A cam is needed to work two limit switches on a vertical axis. It rides on the moving nut block. Datum: the block's side face, on the vertical line midway between the two plungers, at their middle height when the axis is at mid travel.

One plunger passes 5 mm in front of this line and the other 5 mm behind, one near each end of travel. Each is 2 mm across, and its tip rests 2.7 mm from the face. The switch trips after 0.8 mm of press and bottoms at 2.1.

The user can set each trip between 7.8 and 19.5 mm from mid travel. The hard stop is at 20.5, and a tripped switch must stay tripped up to it. Speed is up to 14 mm/s.

Two M3 threads lie on the line, 3.25 and 9.25 mm above the datum. The block's face reaches only from 0.25 to 13.25 mm above the datum, and the block's top runs against the upper stop, so the cam may not rise past it. The column's cover is 11 mm behind the line. 120 a year; no readjustment for wear.

The plungers must be passed sideways, never hit end-on, so that an overrun does no harm. The crest stands 4.2 mm from the face and presses each plunger by 1.5 mm: well past the trip at 0.8, and short of the end at 2.1.

The crest's length comes from the innermost setting. From a trip at 7.8 to the stop at 20.5 is 12.7 mm, so the crest is 12.8 mm long, and the upper parts of the ramps add some margin. The ramps rise at 30 degrees to the travel, to lead the plunger in gently.

Wear on the ramps would shift the trips, so it is 303 stainless, milled from the front and then faced to thickness. The plate is 25 x 17 mm with a 2 mm base. A groove 7 mm wide splits the crest into two cams and takes the M3 button heads, which stay below the crests.

The part in CadQuery (millimetres):

```python
"""Striker. Two cams, with the screw heads between them. At every setting a switch trips before the hard stop, and stays tripped up to it."""

from math import radians, tan
import cadquery as cq

CLEARANCE = {2: 2.4, 3: 3.4, 4: 4.5, 5: 5.5, 6: 6.6}
WAY_Z = 91.5
NUT_SCREW_Z = -23
NUT_SCREW_RISE = 15.5
NUT_BLOCK_Z = WAY_Z + NUT_SCREW_Z - NUT_SCREW_RISE
LIMIT_SLOTS = [(19.5, 35), (9.5, 70.5)]  # y, z: lower and upper
STRIKER_T, STRIKER_W, STRIKER_L, CREST_H, CREST_L, RAMP_ANGLE = 2, 17, 25, 2.2, 12.8, 30
STRIKER_GROOVE = 7
STRIKER_HOLE_ZS = (3, 9)
STRIKER_Z = sum(z for _, z in LIMIT_SLOTS) / 2

RAMP_L = CREST_H / tan(radians(RAMP_ANGLE))
STRIKER_SECTION = [(0, -STRIKER_L / 2), (STRIKER_T, -STRIKER_L / 2), (STRIKER_T, -CREST_L / 2 - RAMP_L), (STRIKER_T + CREST_H, -CREST_L / 2),
                   (STRIKER_T + CREST_H, CREST_L / 2), (STRIKER_T, CREST_L / 2 + RAMP_L), (STRIKER_T, STRIKER_L / 2), (0, STRIKER_L / 2)]
STRIKER_HOLES = [(0, NUT_BLOCK_Z + z - STRIKER_Z) for z in STRIKER_HOLE_ZS]


def across_x(x):
    """Workplane with u = y and v = z; it extrudes to the right."""
    return cq.Workplane("YZ", origin=(x, 0, 0))


striker = (
    cq.Workplane("XZ")
    .polyline(STRIKER_SECTION)
    .close()
    .extrude(STRIKER_W / 2, both=True)
    .cut(across_x(STRIKER_T).rect(STRIKER_GROOVE, STRIKER_L).extrude(CREST_H))
    .copyWorkplane(across_x(STRIKER_T))
    .pushPoints(STRIKER_HOLES)
    .hole(CLEARANCE[3], STRIKER_T)
)

result = striker
```
